A carton gripper has two suction bars side by side. Each is a vacuum chamber that carries its own cups.

Datum: centre of the top face; x across, y along.

- Tool plate on top, 8 mm thick: four M6 screws at (±32, ±65).
- Vacuum ejector on top: 12 mm port at (0, 130), two M4 screws at (±32, 130).
- 21 cups below, 38 mm across, with M6 nipples 7 mm long: three rows 41 mm apart, seven per row at 49 mm.
- A plate and gasket close each end, by four M5 screws on a 114 by 36 mm rectangle.
- The other bar's centre is 184 mm away.
- Inside pressure 0.8 bar below the air outside, on and off 8 times a minute.
- Either bar may have to hold a 30 kg carton alone.
- 800 a year.

Long, hollow and the same all along, this is an extrusion, sawn to 350 mm. One die puts metal where the screws are and keeps the rest thin.

The section is 126 by 48 mm. Two ribs under the roof, 15.5 mm deep with it, take the plate's and ejector's screws in blind holes, so that none of these threads leaks. Three ribs on the floor bring it to 7 mm, the length of the cups' nipples. Thick corners take the end screws.

The ribs stand on nothing, so the 2.5 mm roof and floor each span the 104 mm between the thick corners. The vacuum bends them to about 0.08 × 104² / (2 × 2.5²) = 69 MPa beside the corners. As it comes and goes, that is 35 MPa each way about a mean of 35. Extruded aluminium 6063-T6 lasts at about 70 each way and breaks at 215, so roof and floor use 35 / 70 + 35 / 215 = 0.66 of what they can bear: enough for millions of picks, but no reason to go thinner. The sides are 4.5 mm, because two grooves along each take 1.5 mm of that.

The inside is one chamber, so a single port serves all 21 cups. The bar needs only drilling and tapping in a jig.

The model, in CadQuery:

```python
"""Suction bar."""

import cadquery as cq

PITCH = {4: 0.7, 5: 0.8, 6: 1}
TAP_DRILL = {4: 3.3, 5: 4.2, 6: 5}
TOOL_PLATE_PITCH = 130
BAR_W = 126
BAR_H = 48
BAR_L = 350
BAR_WALL = 2.5
BAR_FLOOR = 7
BAR_RIB_X = 32
BAR_SIDE = 4.5  # the grooved side walls
END_PITCH = (114, 36)
CUP_THREAD = 6
CUP_GRID = (3, 7)
CUP_PITCH = (41, 49)
EJECTOR_Y = 130
EJECTOR_PITCH = 2 * BAR_RIB_X
VACUUM_PORT = 12


def drilled(spots, profile):
    """Cutters along -z of the workplane, one at each spot, from (diameter, z) points."""
    cutter = cq.Workplane("XZ").polyline([(d / 2, z) for d, z in profile]).close().revolve(360, (0, 0), (0, 1)).val()
    return spots.eachpoint(lambda spot: cutter.moved(spot), useLocalCoordinates=True)


def plain(spots, d, through):
    depth = through + 0.3 * d + 1
    return drilled(spots, [(0, 1), (d, 1), (d, 0.3 * d - depth), (0, -depth)])


def tapped(spots, m, thread):
    d = TAP_DRILL[m]
    depth = thread + 2 * PITCH[m] + 0.3 * m
    return drilled(spots, [(0, 1), (m, 1), (m, -thread), (d, -thread), (d, 0.3 * d - depth), (0, -depth)])


def tapped_through(spots, m, through):
    return tapped(spots, m, through + 2 * PITCH[m])


def rounded(spots, w, h, r):
    return spots.rect(w, h).extrude(BAR_L / 2, both=True).edges("|Y").fillet(r)


def bar_section():
    """Seen along the bar, its top at z = 0: one vacuum chamber, ribs for the threads on roof and floor, a screw port in each corner and two grooves a side."""
    w, h = BAR_W - 2 * BAR_SIDE, BAR_H - 2 * BAR_WALL
    middle = cq.Workplane("XZ", origin=(0, 0, -BAR_H / 2))
    roof_ribs = cq.Workplane("XZ").pushPoints([(-BAR_RIB_X, -6), (BAR_RIB_X, -6)])
    floor_ribs = cq.Workplane("XZ", origin=(0, 0, -BAR_H)).rarray(CUP_PITCH[0], 1, CUP_GRID[0], 1)
    chamber = (
        middle.rect(w, h).extrude(BAR_L / 2, both=True)
        .cut(rounded(roof_ribs, 11, 19, 4))
        .cut(rounded(floor_ribs, 11, 2 * BAR_FLOOR, 2))
        .cut(rounded(cq.Workplane("XZ", origin=(0, 0, -BAR_H / 2)).rarray(END_PITCH[0] + 4, END_PITCH[1] + 4, 2, 2), 14, 14, 4))
    )
    grooves = cq.Workplane("XZ", origin=(0, 0, -BAR_H / 2)).rarray(BAR_W, 16, 2, 2).circle(1.5).extrude(BAR_L / 2, both=True)
    outside = rounded(cq.Workplane("XZ", origin=(0, 0, -BAR_H / 2)), BAR_W, BAR_H, 4)
    return outside.cut(grooves).cut(chamber)


def end_frames():
    """The two end faces of a bar, looking outward, with y up."""
    return [cq.Workplane(cq.Plane((0, side * BAR_L / 2, -BAR_H / 2), (-side, 0, 0), (0, side, 0))) for side in (-1, 1)]


top = cq.Workplane("XY")
bottom = cq.Workplane(cq.Plane((0, 0, -BAR_H), (1, 0, 0), (0, 0, -1)))

bar = (
    bar_section()
    .cut(tapped_through(bottom.rarray(*CUP_PITCH, *CUP_GRID), CUP_THREAD, BAR_FLOOR))
    .cut(tapped(top.rarray(2 * BAR_RIB_X, TOOL_PLATE_PITCH, 2, 2), 6, 9.6))
    .cut(tapped(top.pushPoints([(x * EJECTOR_PITCH / 2, EJECTOR_Y) for x in (-1, 1)]), 4, 9))
    .cut(plain(top.pushPoints([(0, EJECTOR_Y)]), VACUUM_PORT, BAR_WALL))
)
for end in end_frames():
    bar = bar.cut(tapped(end.rarray(*END_PITCH, 2, 2), 5, 12))

result = bar
```
